Cover over the battery bay of a rain-proof drone. Datum: hull axis, z = 0 at the plane of the cover's lower edge.

- Hull: its outside slopes at 49 degrees and ends at radius 150, 0.9 mm below the datum. The cover continues that surface.
- Batteries: a block 210 x 132 mm reaches z = 14.6.
- A flight controller with satellite antenna, 100 x 60 x 35 mm, stands on top and must receive from above.
- Front hinge: knuckle 25 mm wide, pin 150.5 mm from the axis at z = 1.7. The cover swings right over.
- Rear latch: its keeper needs two 2 mm rivets, 9 mm apart, 14.5 mm up the slope from the hull's edge.
- A flat ring, 289 mm across, is fixed inside near the edge and carries the seal, which pushes up with about 20 N.
- Whole drone 500 mm high; the datum is 433 mm above the ground.
- 500 a year.

The antenna rules out metal and carbon. At 500 a year a vacuum-formed dome needs only one simple tool, and polycarbonate is tough enough at 1 mm. The load is just the seal's push, and the dome and the flat ring bear it together. The ring is 2 mm thick and held only at hinge and latch, so alone it would bow by centimetres; it must be bonded to the dome all round.

The skirt continues the hull's 49 degree slope for 20 mm. A shoulder of 92 mm radius then leads into a shallow crown. The dome is 67 mm high, which leaves 43 mm over the batteries at the controller's corners and puts the drone's top at 500 mm. Every face slopes, so the sheet lifts off its tool.

The edge is routed to 297 mm across, with a blunt land 0.9 mm high instead of a feather edge. A notch 29 mm wide at the front gives the hinge knuckle 2 mm on each side. Two 2.1 mm holes at the rear take the keeper's rivets. The outside is painted.

CAD program (CadQuery, mm):

```python
"""Lid."""

import math
import cadquery as cq

GLUE = 0.1
BODY_R = 175.5
FLANK_R = 58
SLOPE = 49  # of body and lid at the seam
SEAM_Z = 51
STEP_H = 1
LID_WALL, LID_LAND, SEAM_GAP = 1, 0.9, 0.9
LID_SKIRT, LID_SHOULDER_R, LID_SHOULDER_TURN = 20, 92, 15
BAND_LAND = 0.3
KNUCKLE_D = 3.2
NOTCH_W = 29
LATCH_RIVET_D = 2
KEEPER_RIVET = (14.5, 4.5)
ROUTER_R = 2


def sin(angle):
    return math.sin(math.radians(angle))


def cos(angle):
    return math.cos(math.radians(angle))


def tan(angle):
    return math.tan(math.radians(angle))


RIM_Z = SEAM_Z + STEP_H
SEAM_R = BODY_R - FLANK_R + (FLANK_R - SEAM_Z * cos(SLOPE)) / sin(SLOPE)
LID_Z = SEAM_Z + SEAM_GAP
BAND_Z = RIM_Z + KNUCKLE_D
LID_R = SEAM_R - SEAM_GAP / tan(SLOPE)
LID_TRIM_R = LID_R - LID_LAND / tan(SLOPE)
BAND_R = LID_R - (BAND_Z + BAND_LAND - LID_Z) / tan(SLOPE) - (LID_WALL + GLUE) / sin(SLOPE)
NOTCH_R = BAND_R + 2 * GLUE
LATCH_PLANE = cq.Plane(
    origin=(-SEAM_R, 0, SEAM_Z),
    xDir=(cos(SLOPE), 0, sin(SLOPE)),
    normal=(-sin(SLOPE), 0, cos(SLOPE)),
)
KEEPER_RIVETS = [(KEEPER_RIVET[0], y) for y in (-KEEPER_RIVET[1], KEEPER_RIVET[1])]


def lid_form(inset=0, below=0):
    """The dome as a solid, inset from its outside and carried on below its edge."""
    knee_x = LID_R - LID_SKIRT * cos(SLOPE) - inset * sin(SLOPE)
    knee_z = LID_SKIRT * sin(SLOPE) - inset * cos(SLOPE)
    rest = SLOPE - LID_SHOULDER_TURN

    shoulder_r = LID_SHOULDER_R - inset
    shoulder_x = knee_x - shoulder_r * sin(SLOPE)
    shoulder_z = knee_z - shoulder_r * cos(SLOPE)

    def shoulder(slope):
        return (shoulder_x + shoulder_r * sin(slope), shoulder_z + shoulder_r * cos(slope))

    crown_r = shoulder(rest)[0] / sin(rest)
    crown_z = shoulder(rest)[1] - crown_r * cos(rest)

    return (
        cq.Workplane("XZ")
        .moveTo(knee_x + (knee_z + below) / tan(SLOPE), -below)
        .lineTo(knee_x, knee_z)
        .threePointArc(shoulder(SLOPE - LID_SHOULDER_TURN / 2), shoulder(rest))
        .threePointArc(
            (crown_r * sin(rest / 2), crown_z + crown_r * cos(rest / 2)),
            (0, crown_z + crown_r),
        )
        .lineTo(0, -below)
        .close()
        .revolve(360, (0, 0, 0), (0, 1, 0))
    )


def lid_holes():
    return (
        cq.Workplane(LATCH_PLANE)
        .pushPoints(KEEPER_RIVETS)
        .circle((LATCH_RIVET_D + 0.1) / 2)
        .extrude(2 * LID_WALL, both=True)
        .translate((0, 0, -LID_Z))
    )


def lid_outline():
    """The trimmed edge, with a notch for the hinge."""
    y = NOTCH_W / 2
    trim_x = math.sqrt(LID_TRIM_R**2 - y**2)
    notch_x = math.sqrt(NOTCH_R**2 - y**2)
    return (
        cq.Workplane("XY")
        .moveTo(trim_x, y)
        .threePointArc((-LID_TRIM_R, 0), (trim_x, -y))
        .lineTo(notch_x, -y)
        .threePointArc((NOTCH_R, 0), (notch_x, y))
        .close()
        .extrude(LID_R)
        .edges("|Z")
        .edges("<X")
        .fillet(ROUTER_R)
    )


result = (
    lid_form()
    .cut(lid_form(LID_WALL, below=1))
    .intersect(lid_outline())
    .cut(lid_holes())
)
```
